The output shaft of a thin servo turns ±60° and carries the arm. Datum: lower face of the upper bearing, on the axis.

- Upper bearing 5 × 8 × 2, inner shoulder Ø5.8; the shaft slides in from below by hand.
- Lower bearing 2 × 6 × 2.5, top at −8.1; deck hole above it Ø2.8.
- Position sensor: 2 mm D hole, 1.545 across, from −11.1 to −14.1; no lost motion.
- Driving pinion: 10 teeth, module 0.3, 25°, shift +0.4, 5.7 mm away, −3.6 to −0.1.
- Stop: a coiled pin Ø1.5 × 4 at radius 2.5, in a track from −3.6 to −5.2.
- Case top at +2.5, hole Ø5.2. Arms: 21-tooth 60° spline, nominal 5 mm, hub about 3 mm deep, M2 screw.
- Cavity 9 mm wide.
- 0.69 N·m peak, 69 N sideways at the arm.
- 5,000 a year.

Arm, teeth, stop and sensor all share this axis, so I make them one piece: no joint can add play. It is turned from 16MnCr5, hobbed, case-hardened below the spline and ground.

The centre distance gives a 28-tooth wheel, 8.76 mm over the tips. At 164 N it needs width, and 3.3 mm uses nearly all of the pinion. A 5.7 mm collar meets only the bearing's inner ring.

The spline must pass through that bearing, so its tips are ground to 4.97 mm. A hob can't cut it: even one of 8 mm would run 1.4 mm past its foot, across the 0.5 mm groove and into the journal. So it is rolled, before the M2 hole is drilled, between dies that end over this 4.4 mm groove. Around the M2 thread 1.2 mm remains there, at 43 MPa in torsion.

The stop pin's hole is 2.4 mm deep in the wheel's underside, on the side away from the working teeth; 1.6 mm of pin stands out.

Below, a 2.4 mm shank stands on the lower bearing. The tail is 1.995 mm, with a flat ground to 1.56 mm: a push fit in the sensor.

The part in build123d (millimetres):

```python
"""Output gear. Spline, upper journal, last wheel and tail in one. Origin: underside of the wheel."""

from math import acos, cos, degrees, pi, radians, sin, tan
from build123d import *

TOP_H = 10
MODULE = 0.3
PRESSURE_ANGLE, SHIFT, BACKLASH = 25, 0.4, 0.008  # pinions are shifted out, wheels in; backlash for each pinion
WHEEL_BACKLASH = {1: 0.04, 2: 0.02, 3: 0.02, 4: 0.012, 5: BACKLASH}  # most beside the bonded motor, least at the output
ROOT_FILLET = 0.4 * MODULE
WHEEL_TEETH = {1: 23, 2: 28, 3: 26, 4: 26, 5: 28}
FACE_W = {1: 0.6, 2: 0.6, 3: 0.9, 4: 1.5, 5: 3.3}
FIRST_LEVEL, LEVEL_GAP, END_FLOAT = -0.3, 0.2, 0.02  # float at each thrust face; at worst 0.12 stays between two wheels
LEVEL = {mesh: FIRST_LEVEL + sum(FACE_W[k] + LEVEL_GAP for k in range(1, mesh)) for mesh in FACE_W}  # over the deck
HUB_H = 0.1
UPPER_BEARING = (5, 8, 2, 5.8, 7.2)  # MR85, the largest that leaves a wall beside the bush of the driving pinion's shaft
LOWER_BEARING = (2, 6, 2.5, 3.1, 4.9)  # MR62
JOURNAL_PLAY = 0.005
SPLINE_TEETH, SPLINE_D, SPLINE_ROOT_D, SPLINE_ANGLE, SPLINE_ROOT_W = 21, 4.97, 4.5, 60, 0.2
SPLINE_OUT, SPLINE_NOSE_R = 3.4, 0.6
RUN_OUT_D, RUN_OUT_W, RUN_OUT_SINK = 4.4, 0.5, 0.1  # groove at the spline's foot, inside the lid's roof
ARM_SCREW_D, ARM_SCREW_LEAD, ARM_MOUTH_D = 2, 0.4, 2.2
ARM_TAP_DEPTH, ARM_DRILL_DEPTH = 4.2, 5.4
COLLAR_D, SHANK_D, TAIL_D, TAIL_L, TAIL_FLAT_L = 5.7, 2.4, LOWER_BEARING[0], 10.5, 3.1
TAIL_FLAT = 1.56
STOP_R = 2.5
STOP_PIN_D = 1.5
STOP_PIN_SINK = 2.4
CEILING = LEVEL[5] + FACE_W[5] + HUB_H
MOUTH = 0.2
JOURNAL_Z, OUTPUT_TOP = CEILING - LEVEL[5], TOP_H + SPLINE_OUT - LEVEL[5]  # on the output gear
SPLINE_Z = TOP_H - RUN_OUT_SINK - LEVEL[5]
LEDGE_T = 0.6
SHANK_L = LEVEL[5] + LEDGE_T - 2 * END_FLOAT
FROM_BELOW = (Align.CENTER, Align.CENTER, Align.MIN)
FROM_ABOVE = (Align.CENTER, Align.CENTER, Align.MAX)


def polar(radius, angle):
    return radius * cos(radians(angle)), radius * sin(radians(angle))


def root_d(teeth, shift):
    return MODULE * (teeth + 2 * shift - 2.5)


def wheel_d(mesh):
    return MODULE * (WHEEL_TEETH[mesh] - 2 * SHIFT + 2)


def flank(teeth, shift, inner_d, outer_d, thinning):
    """Radius and half angle of an involute tooth, from foot to tip."""
    pressure = radians(PRESSURE_ANGLE)
    base_r = MODULE * teeth / 2 * cos(pressure)
    at_base = (pi / 2 + 2 * shift * tan(pressure) - thinning / MODULE) / teeth + tan(pressure) - pressure
    radii = [(inner_d + (outer_d - inner_d) * k / 6) / 2 for k in range(7)]
    rolls = [acos(min(1, base_r / radius)) for radius in radii]
    return [(radius, degrees(at_base - tan(roll) + roll)) for radius, roll in zip(radii, rolls)]


def toothed(teeth, shift, inner_d, outer_d, thinning=BACKLASH, root_fillet=ROOT_FILLET):
    """The outline of a spur gear, with a tooth on +x and a full round in each root."""
    points = flank(teeth, shift, inner_d + 2 * root_fillet, outer_d, thinning)
    pitch = 360 / teeth
    with BuildSketch() as outline:
        with BuildLine():
            for middle in (k * pitch for k in range(teeth)):
                rising = Spline([polar(radius, middle - half) for radius, half in points])
                falling = Spline([polar(radius, middle + half) for radius, half in reversed(points)])
                ThreePointArc(rising @ 1, polar(outer_d / 2, middle), falling @ 0)
                ThreePointArc(falling @ 1, polar(inner_d / 2, middle + pitch / 2), polar(points[0][0], middle + pitch - points[0][1]))
        make_face()
    return outline.sketch


def wheel_outline(mesh):
    return toothed(WHEEL_TEETH[mesh], -SHIFT, root_d(WHEEL_TEETH[mesh], -SHIFT), wheel_d(mesh), WHEEL_BACKLASH[mesh])


def spline_grooves():
    depth = (SPLINE_D - SPLINE_ROOT_D) / 2
    mouth = SPLINE_ROOT_W + 2 * depth * tan(radians(SPLINE_ANGLE / 2 + 180 / SPLINE_TEETH))
    with BuildSketch() as grooves:
        with PolarLocations(SPLINE_ROOT_D / 2, SPLINE_TEETH):
            Polygon((0, -SPLINE_ROOT_W / 2), (depth, -mouth / 2), (depth, mouth / 2), (0, SPLINE_ROOT_W / 2), align=None)
    return grooves.sketch


with BuildPart() as gear:
    with Locations((0, 0, SPLINE_Z)):
        Cylinder(SPLINE_D / 2, OUTPUT_TOP - SPLINE_Z, align=FROM_BELOW)
    fillet(gear.edges().sort_by(Axis.Z)[-1], SPLINE_NOSE_R)
    extrude(Plane.XY.offset(SPLINE_Z) * spline_grooves(), OUTPUT_TOP, dir=(0, 0, 1), mode=Mode.SUBTRACT)

    # Run-out groove, journal, collar and wheel
    Cylinder(RUN_OUT_D / 2, SPLINE_Z, align=FROM_BELOW)
    Cylinder((UPPER_BEARING[0] - JOURNAL_PLAY) / 2, SPLINE_Z - RUN_OUT_W, align=FROM_BELOW)
    Cylinder(COLLAR_D / 2, JOURNAL_Z, align=FROM_BELOW)
    extrude(wheel_outline(5), FACE_W[5], dir=(0, 0, 1))

    # The shank stands on the lower bearing; the tail runs in it and turns the potentiometer by a flat
    Cylinder(SHANK_D / 2, SHANK_L, align=FROM_ABOVE)
    Cylinder((TAIL_D - JOURNAL_PLAY) / 2, TAIL_L, align=FROM_ABOVE)
    chamfer(gear.edges().group_by(Axis.Z)[0], MOUTH)
    with Locations((TAIL_FLAT - TAIL_D / 2, 0, -TAIL_L)):
        Box(TAIL_D, TAIL_D, TAIL_FLAT_L, align=(Align.MIN, Align.CENTER, Align.MIN), mode=Mode.SUBTRACT)

    # Hole for the stop pin, opposite the teeth that work
    with Locations((-STOP_R, 0)):
        Cylinder(STOP_PIN_D / 2, STOP_PIN_SINK, align=FROM_BELOW, mode=Mode.SUBTRACT)

    with Locations((0, 0, OUTPUT_TOP)):
        CounterSinkHole(ARM_SCREW_D / 2, ARM_MOUTH_D / 2, ARM_TAP_DEPTH, 90)
        Hole((ARM_SCREW_D - ARM_SCREW_LEAD) / 2, ARM_DRILL_DEPTH)

result = gear.part
```
